An upright between the centre and right-hand bays of a flat-packed cabinet carries the top, with up to 500 N on it, 607 mm above the bottom panel. Measured back from its front edge, top and bottom present 34 mm bolts for 15 mm cams at 72 and 478 mm and 8 mm dowels at 104 and 446; 395 mm up, a floor joins the left face (bolts at 80 and 440, dowels at 112 and 408) and a rail the right face (bolt at 45, dowel at 9). The right face also takes a drawer slide 426 mm up, with screws at 57, 153 and 249, and a cleat, screwed on at 481 in three places 80, 303.5 and 527 mm up; a rear sheet, screwed on at the same heights, closes the back at 512, a rail 30 mm deep and 18 high crosses the front under the top, both bays have movable shelves on 5 mm pins, and 3,000 are needed a year.

Strength doesn't set the thickness: 500 N on the 18 x 479 mm that bears the top is only 0.06 MPa. The fittings do. A cam needs a bore 13.5 mm deep, which leaves 4.5 mm in an 18 mm board. I use MDF, routed from sheet and painted, with the edge holes bored in a jig on the mid-plane.

The front upper corner is notched for the crossing rail. The notch is 33 mm deep, 3 mm more than the rail, so that the radius left by the cutter stays clear of it.

Shelf pins go in from both faces. Their holes are 9.5 mm deep, so two opposite ones would meet in the board. I therefore stagger them: 68 and 470 mm from the front on the left, 53 and 435 on the right. Three rows, 64 mm apart, make the shelves movable. The rear edge has pilot holes for the back sheet's screws.

The model, in CadQuery:

```python
"""Right divider."""

from math import radians, tan
import cadquery as cq

UP = (0, 0, 1)
DOWN = (0, 0, -1)
LEFT = (-1, 0, 0)
RIGHT = (1, 0, 0)
BACK = (0, 1, 0)
WIDTH = 1524
HEIGHT = 680
TOP_T, OVERHANG = 25, 25
BOARD = 18  # square edges are sanded off by 0.4 before painting, and drawn sharp
THIN = 4  # the backs
MID = BOARD / 2
DECK = 48  # floor to the bottom panel's face
UPRIGHT_H = HEIGHT - TOP_T - DECK
CASE_X = WIDTH / 2 - OVERHANG
BAY_X = 300  # half the centre opening
DIVIDER_X = BAY_X + BOARD
END_D, BACK_ANGLE = 250, 32  # each angled back runs from an end panel to a divider
SLOPE = tan(radians(BACK_ANGLE))
CASE_D = END_D + (CASE_X - DIVIDER_X) * SLOPE
OPENING_H = 386  # of the doors
RAIL_Z = OPENING_H + MID
TOP_RAIL_W = 30
SLACK = 0.5  # under the crossing rail, in its notch
CLEAT_W, CLEAT_Y = 22, 470
CUTTER_R = 3  # left in the hidden corners of notches and grooves
PIN_D, PIN_Z, PIN_PITCH = 5, 190, 64
PIN_ROWS = (PIN_Z - PIN_PITCH, PIN_Z, PIN_Z + PIN_PITCH)
CENTRE_PIN_Y = (68, 470)
SIDE_PIN_Y = (53, 435)
SLIDE_STEEL = 1
CASE_RAIL_HOLES = (37, 133, 229)
SLIDE_Z = 426
SLIDE_SET_BACK = 2
SLIDE_Y = BOARD + SLIDE_SET_BACK
SLIDE_SCREW = 13
CAM_D = 15
CAM_H = 13
CAM_B = 34
CAM_PLAY = 0.2
DOWEL_D = 8
DOWEL_L = 30
DOWEL_FACE = 12
DIVIDER_CAM_Y = (72, 478)
DIVIDER_DOWEL_Y = (104, 446)
FLOOR_CAM_Y, FLOOR_DOWEL_Y, RAIL_CAM_Y = (80, 440), (112, 408), 45
SHORT_SCREW = 35
PAN_SCREW = 18
BACK_SCREW_Z = (80, UPRIGHT_H / 2, UPRIGHT_H - 80)


def drill(body, points, face, d, depth):
    for p in points:
        body = body.cut(cq.Workplane(cq.Plane(origin=p, normal=face)).circle(d / 2).extrude(-depth))
    return body


def pilot(body, points, face, screw_d, reach):
    return drill(body, points, face, round(0.7 * screw_d, 1), round(reach + 1))


def face_dowels(body, points, face, d=DOWEL_D):
    return drill(body, points, face, d, DOWEL_FACE + 0.5)


def edge_dowels(body, points, face, d=DOWEL_D):
    return drill(body, points, face, d, DOWEL_L - DOWEL_FACE + 1.5)


def bolt_holes(body, points, face):
    return drill(body, points, face, 5, 12)


def cam_holes(body, points, edge, face):
    """The bolt's way in from the edge, and the cam's bore in the face."""
    body = drill(body, points, edge, 8, CAM_B)
    bores = [cq.Vector(*p) - cq.Vector(*edge) * CAM_B + cq.Vector(*face) * MID for p in points]
    return drill(body, [p.toTuple() for p in bores], face, CAM_D + CAM_PLAY, CAM_H + 0.5)


def pin_holes(body, x, ys, face):
    return drill(body, [(x, y, z) for y in ys for z in PIN_ROWS], face, PIN_D, 9.5)


def upright_joints(body, cam_y, dowel_y):
    for z, edge in ((0, DOWN), (UPRIGHT_H, UP)):
        body = cam_holes(body, [(MID, y, z) for y in cam_y], edge, LEFT)
        body = edge_dowels(body, [(MID, y, z) for y in dowel_y], edge)
    return body


notch, step = TOP_RAIL_W + CUTTER_R, UPRIGHT_H - BOARD - SLACK
divider = (
    cq.Workplane("YZ")
    .moveTo(0, 0)
    .lineTo(CASE_D, 0)
    .lineTo(CASE_D, UPRIGHT_H)
    .lineTo(notch, UPRIGHT_H)
    .lineTo(notch, step + CUTTER_R)
    .tangentArcPoint((-CUTTER_R, -CUTTER_R), relative=True)
    .lineTo(0, step)
    .close()
    .extrude(BOARD)
)
divider = upright_joints(divider, DIVIDER_CAM_Y, DIVIDER_DOWEL_Y)
divider = bolt_holes(divider, [(0, y, RAIL_Z) for y in FLOOR_CAM_Y], LEFT)
divider = face_dowels(divider, [(0, y, RAIL_Z) for y in FLOOR_DOWEL_Y], LEFT)
divider = pin_holes(divider, 0, CENTRE_PIN_Y, LEFT)
divider = bolt_holes(divider, [(BOARD, RAIL_CAM_Y, RAIL_Z)], RIGHT)
divider = face_dowels(divider, [(BOARD, MID, RAIL_Z)], RIGHT)
divider = pin_holes(divider, BOARD, SIDE_PIN_Y, RIGHT)
divider = pilot(
    divider, [(BOARD, SLIDE_Y + y, SLIDE_Z) for y in CASE_RAIL_HOLES], RIGHT, 4, SLIDE_SCREW - SLIDE_STEEL
)
divider = pilot(
    divider, [(BOARD, CLEAT_Y + CLEAT_W / 2, z) for z in BACK_SCREW_Z], RIGHT, 4, SHORT_SCREW - CLEAT_W
)
divider = pilot(divider, [(MID, CASE_D, z) for z in BACK_SCREW_Z], BACK, 3.5, PAN_SCREW - THIN)

result = divider
```
